Three things meet at the top of a vertical robot axis, and one piece should close them all: the axis body, the motor cover behind it and the front cover.

Heights are from the body's top end; depths from its rail face, forward positive; widths from the middle; all in mm. The body's end is 100 wide, depth -8 to 11, with M3 threads at width ±24, depth -4. The motor cover is a box open at the top, 100 wide, its upper edge at height 0. A tab on its rear wall stands up with its inner face at depth -100.5; M3 screws pass through it at width ±30, height 3.2. The front cover is a strip 80 wide whose back lies at depth 26; its M3 screws are at width ±15.5, height 3.2.

It carries no working load but keeps paste off the motor. Stay below height 20. Quantity: 400 a year.

All the joints lie in one flat piece: screws down into the body, and screws into the front and rear edges. That makes it a plate, laser-cut from 6061-T6, with the edge holes drilled and tapped afterwards.

The edge threads decide the thickness. The screws sit 3.2 mm above the body, so 6.35 mm plate puts M3 in the middle of the edge, with about 1.7 mm of metal on each side. Thin sheet would need bent tabs and inserts.

The outline is 100 mm wide over the body and the motor. In front it narrows to 78 mm, so the 80 mm cover hides its edge by 1 mm a side. The rear edge ends at depth -100.5, against the tab, which squares the motor cover as its screws are tightened.

The threads are 7 mm deep in front and 8 mm at the rear. The two holes over the body are 3.4 mm, clear for M3.

CAD program (FreeCAD, mm):

```python
"""Z top cap."""

import FreeCAD as App
import Part
from FreeCAD import Vector

UP = Vector(0, 0, 1)
BACK = Vector(0, 1, 0)
FRONT = Vector(0, -1, 0)
pitch = {3: 0.5, 4: 0.7, 5: 0.8, 6: 1, 8: 1.25}
tap_drill = {3: 2.5, 4: 3.3, 5: 4.2, 6: 5, 8: 6.8}
clear = {3: 3.4, 4: 4.5, 5: 5.5, 6: 6.6, 8: 9}
gauge_16 = 1.52
quarter_inch = 6.35
cover_u = 40
body_u = 50
body_back = -8
lip_w = 11
z_cover_w = 26
z_cover_screw_u = 15.5
z_cap_screw = (24, -4)
hood_d = 94
hood_screw_u = 30


def plate(points, thickness):
    """A plate with a polygon outline; the third number rounds that corner."""
    corners = [Vector(x, y, 0) for x, y, r in points]
    solid = Part.Face(Part.makePolygon(corners + corners[:1])).extrude(UP * thickness)
    for radius in sorted({r for x, y, r in points}):
        middles = [Vector(x, y, thickness / 2) for x, y, r in points if r == radius]
        edges = [e for e in solid.Edges if any(e.CenterOfMass.distanceToPoint(m) < 0.01 for m in middles)]
        solid = solid.makeFillet(radius, edges)
    return solid


def both_sides(*points):
    """The right half of an outline, and its mirror image."""
    return [*points, *[(-x, y, r) for x, y, r in reversed(points)]]


def drilled(d, depth, spots, way=UP):
    """Holes that start at the spots, on a face that looks that way."""
    return [Part.makeCylinder(d / 2, depth, spot, way * -1) for spot in spots]


def tapped_blind(m, depth, spots, way=UP):
    return drilled(m, depth, spots, way) + drilled(tap_drill[m], depth + 3 * pitch[m], spots, way)


def z_cap(back):
    cap = plate(
        both_sides((body_u, back, 1), (body_u, lip_w, 1), (cover_u - 1, lip_w, 2), (cover_u - 1, z_cover_w, 1)),
        quarter_inch,
    )
    z_cap_screws = [Vector(s * z_cap_screw[0], z_cap_screw[1], quarter_inch) for s in (-1, 1)]
    cover_screws = [Vector(s * z_cover_screw_u, z_cover_w, quarter_inch / 2) for s in (-1, 1)]
    hood_screws = [Vector(s * hood_screw_u, back, quarter_inch / 2) for s in (-1, 1)]
    holes = drilled(clear[3], quarter_inch, z_cap_screws)
    holes += tapped_blind(3, 7, cover_screws, BACK)
    holes += tapped_blind(3, 8, hood_screws, FRONT)
    for hole in holes:
        cap = cap.cut(hole)
    return cap


result = z_cap(body_back - hood_d + gauge_16)
Part.show(result)
```
